- Closes the two rear upright corners of a benchtop instrument's case, one left and one right. 400 a year.
- Heights are from the bench, distances from the case's outside faces.
- Side and rear panels, and the deck, begin 45.5 mm from the corner. The panels run from 52 to 191.1 mm high, with a 12 mm radius at the top edge and 3.5 mm at the lower edge. The corner must continue them.
- Top rests on a frame at 189.6 mm, whose edges lie 30 mm in and whose own corner has a 10 mm radius.
- Below, a steel flange has its underside at 53.5 mm and its outer edge 6.5 mm in. It runs only along the side, starting 26 mm from the rear face. Its one M4 thread lies 13.4 mm from the side face and 36 mm from the rear face.
- It takes knocks and disinfectant, but carries no weight.

The shape curves two ways where the upright corner meets the top edge. Folded sheet would need welding and grinding there, so at 400 a year I mould it in ABS, drawn along its diagonal, with slides for top and underside.

The upright radius is 40 mm, concentric with the frame's 10 mm corner 30 mm further in. Each leg is 44.5 mm long and leaves a 1 mm seam. Walls are 3 mm. The top thins to 1.5 mm where it lies on the frame, which brings it level with the deck. The floor is about 1.5 mm thick, reaches 19 mm in and passes under the flange. Both faces slope 1° inside for draft.

The piece is symmetrical about its diagonal and has two 4.5 mm screw holes. One mould then serves left and right; each side uses the hole that meets the thread, and the other stays empty.

The part in build123d (millimetres):

```python
"""Rear corner."""

import math
from build123d import *

SKIN = 1.52
STEEL = 1.9
FOOT_H, SPACER_H, POST_H = 5, 55, 115
DATUM_T, FRAME_T = 7.94, 4.76
FLOOR = FOOT_H + STEEL
DATUM_UNDER = FLOOR + SPACER_H
DATUM = DATUM_UNDER + DATUM_T
FRAME_UNDER = DATUM + POST_H
FRAME = FRAME_UNDER + FRAME_T
DECK = FRAME + SKIN
CASE_UNDER = 52
CORNER_R, TOP_R, LOW_R = 40, 12, 3.5  # the case's upright corners, top edge and lower edge
PANEL_TOP, PANEL_FOOT, SEAM = 45, 19, 0.5  # the panels' flanges; half a seam
REAR_CORNER = 45
CORNER_WALL = 3
PANEL_SCREW = 13.4  # from the outside face to the screws under the case
REAR_CORNER_SCREW = 36
REAR_CORNER_SCREWS = [(PANEL_SCREW, REAR_CORNER_SCREW), (REAR_CORNER_SCREW, PANEL_SCREW)]
FRAME_EDGE = 30
CUT = Mode.SUBTRACT
UP = (0, 0, 1)
LOW = (Align.CENTER, Align.CENTER, Align.MIN)


def tan(degrees):
    return math.tan(math.radians(degrees))


def outline(corners, plane=Plane.XY):
    """A sketch through corners (u, v), each rounded by a third number if it has one."""
    with BuildSketch(plane) as sketch:
        with BuildLine():
            ends = []
            for k, corner in enumerate(corners):
                at, radius = Vector(*corner[:2]), corner[2] if len(corner) > 2 else 0
                back, on = ((Vector(*corners[(k + step) % len(corners)][:2]) - at).normalized() for step in (-1, 1))
                half = math.acos(max(-1, min(1, back.dot(on)))) / 2
                ends.append((at + back * (radius / math.tan(half)), at + on * (radius / math.tan(half))))
                if radius:
                    ThreePointArc(ends[-1][0], at + (back + on).normalized() * (radius / math.sin(half) - radius), ends[-1][1])
            for (_, start), (end, _) in zip(ends, ends[1:] + ends[:1]):
                if (end - start).length > 1e-6:
                    Line(start, end)
        make_face()
    return sketch.sketch


def prism(corners, start, end, plane=Plane.XY, mode=Mode.ADD):
    """An outline extruded from start to end along the plane's normal."""
    extrude(outline(corners, plane.offset(start)), amount=end - start, dir=plane.z_dir, mode=mode)


def block(u0, u1, v0, v1, start, end, r=0, plane=Plane.XY, mode=Mode.ADD):
    prism([(u0, v0, r), (u1, v0, r), (u1, v1, r), (u0, v1, r)], start, end, plane, mode)


def rounds(d, places, start, end, plane=Plane.XY, mode=Mode.ADD):
    with Locations(*[plane.location * Location((u, v, min(start, end))) for u, v in places]):
        Cylinder(d / 2, abs(end - start), align=LOW, mode=mode)


def holes(d, places, start, end, plane=Plane.XY):
    rounds(d, places, start, end, plane, CUT)


def corner_plan(inset, z):
    return outline([(inset, inset, max(CORNER_R - inset, 1)), (200, inset), (200, 200), (inset, 200)], Plane.XY.offset(z))


def corner_body(inset=0, under=CASE_UNDER):
    with BuildPart() as body:
        extrude(corner_plan(inset, under), amount=DECK - inset - under, dir=UP)
        fillet([e for e in body.edges().group_by(Axis.Z)[-1] if max(e.center().X, e.center().Y) < 199], TOP_R - inset)
        if not inset:
            fillet([e for e in body.edges().group_by(Axis.Z)[0] if max(e.center().X, e.center().Y) < 199], LOW_R)
    return body.part


leg = REAR_CORNER
screws = REAR_CORNER_SCREWS

floor, ceiling = CASE_UNDER + SKIN + 0.06, DECK - CORNER_WALL
outside, inside = corner_body(), corner_body(CORNER_WALL, floor)
with BuildPart() as piece:
    add(outside)
    add(inside, mode=CUT)
    loft([corner_plan(CORNER_WALL, floor), corner_plan(PANEL_FOOT + 1, floor - (PANEL_FOOT + 1 - CORNER_WALL) * tan(1))], ruled=True, mode=CUT)
    loft([corner_plan(TOP_R, ceiling), corner_plan(FRAME_EDGE, FRAME), corner_plan(PANEL_TOP + 1, FRAME + (PANEL_TOP + 1 - FRAME_EDGE) * tan(1))], ruled=True, mode=CUT)
    block(-1, leg - SEAM, -1, leg - SEAM, 0, 200, mode=Mode.INTERSECT)
    block(PANEL_TOP - SEAM, 200, PANEL_TOP - SEAM, 200, 100, 200, mode=CUT)
    block(PANEL_FOOT, 200, PANEL_FOOT, 200, 0, 100, CORNER_R - PANEL_FOOT, mode=CUT)
    holes(4.5, screws, 0, 100)

result = piece.part
```
